To change a robot's battery, one person takes off this door by hand, so it must be light to lift, safe to grip and stiff against knocks from carts. Taking x outward from the robot's centreline, y from the door's middle and z from the floor, it fills the gap between two covers that end at y ±211, whose faces stand at x 295 up to z 340 and lean in by 20° above that; a rim overhead starts at z 381, and at least 10 mm under it stays open for a status light. Hooks added to its inner side rest on a floor pan that ends at x 281 with its underside at z 55, nothing may hang below z 45, and two bought quarter-turn latches, with a 22 mm thread flattened to 20, have cams that bear from 19 to 32 mm off their axes on flanges at y ±181 to ±211, z 275. Fifty a year.

A flat cover with straight bends calls for laser-cut, folded sheet. I choose 2 mm DC01: it resists dents, takes welded hooks, and the door still weighs only about 2.2 kg.

The section follows the covers: upright to z 340, then leaning in by 20° to z 366, which leaves 15 mm for the light. That bend stiffens the upper edge, and an 11 mm lip folded inward at z 45 stiffens the lower one. The lip ends 3 mm short of the pan. At 420.4 long, the door has a 0.8 mm gap to each cover.

Left as the laser cuts them, the edges would be too sharp to grip. All round the sheet, and at the upper edge above all, they are broken by 0.3 mm before the hooks are welded on and the door is painted. The latch holes are only deburred: the latches cover their edges, and the flats keep their full 2 mm.

The latch holes lie at y ±163, so that the cams reach 182 to 195 and their whole bearing length lies on the flanges. Each hole is 22.3 across with two flats 20.2 apart, which keep the latch body from turning with the key or coin.

The model, in FreeCAD:

```python
"""Battery door. x and z are as in the brief, but y is counted from the robot's origin: the door's middle is at y 43."""

import math
import FreeCAD as App
import Part
from FreeCAD import Vector

HALF = 295  # side panels, from the middle
SILL = 45  # lower edge of covers and frame
SEAM_F, SEAM_R = -168, 254  # where the covers meet the side panels
SEAM_GAP = 0.8
CREASE, SHOULDER = 340, 20  # above this height the sides lean in by this angle
PANEL_T = 2
PANEL_TOP, PANEL_LIP = 366, 11
EDGE_BREAK = 0.3  # on the cut edges round the sheet, where hands grip it; before welding and painting
FIX_Z = 275
LATCH_Y, LATCH_HOLE, LATCH_FLAT = (SEAM_F + 48, SEAM_R - 48), 22.3, 20.2  # in the battery door


def tan(degrees):
    return math.tan(math.radians(degrees))


def side_panel():
    top = (HALF - (PANEL_TOP - CREASE) * tan(SHOULDER), PANEL_TOP)
    lean = math.radians(SHOULDER)
    points = [
        (HALF - PANEL_LIP, SILL),
        (HALF, SILL),
        (HALF, CREASE),
        top,
        (top[0] - PANEL_T * math.cos(lean), top[1] - PANEL_T * math.sin(lean)),
        (HALF - PANEL_T, CREASE - PANEL_T * tan(SHOULDER / 2)),
        (HALF - PANEL_T, SILL + PANEL_T),
        (HALF - PANEL_LIP, SILL + PANEL_T),
    ]
    section = Part.makePolygon([Vector(x, SEAM_R - SEAM_GAP, z) for x, z in points + points[:1]])
    panel = Part.Face(section).extrude(Vector(0, -(SEAM_R - SEAM_F - 2 * SEAM_GAP), 0))

    def lengthwise(edge):
        return abs(edge.CenterOfMass.y - (SEAM_F + SEAM_R) / 2) < 0.01

    # the bends: inside radius PANEL_T, outside radius one thickness more
    for x, radius in ((HALF, 2 * PANEL_T), (HALF - PANEL_T, PANEL_T)):
        bends = [e for e in panel.Edges if lengthwise(e) and abs(e.CenterOfMass.x - x) < 0.01]
        panel = panel.makeFillet(radius, bends)

    # all edges of the four cut faces: both ends, the lip and the top
    cut = [e for e in panel.Edges if not lengthwise(e) or e.CenterOfMass.x < top[0] + 0.01]
    return panel.makeChamfer(EDGE_BREAK, cut)


door = side_panel()
flats = Part.makeBox(PANEL_T, SEAM_R - SEAM_F, LATCH_FLAT, Vector(HALF - PANEL_T, SEAM_F, FIX_Z - LATCH_FLAT / 2))
for y in LATCH_Y:
    hole = Part.makeCylinder(LATCH_HOLE / 2, PANEL_T, Vector(HALF - PANEL_T, y, FIX_Z), Vector(1, 0, 0))
    door = door.cut(hole.common(flats))

result = door.removeSplitter()
Part.show(result)
```
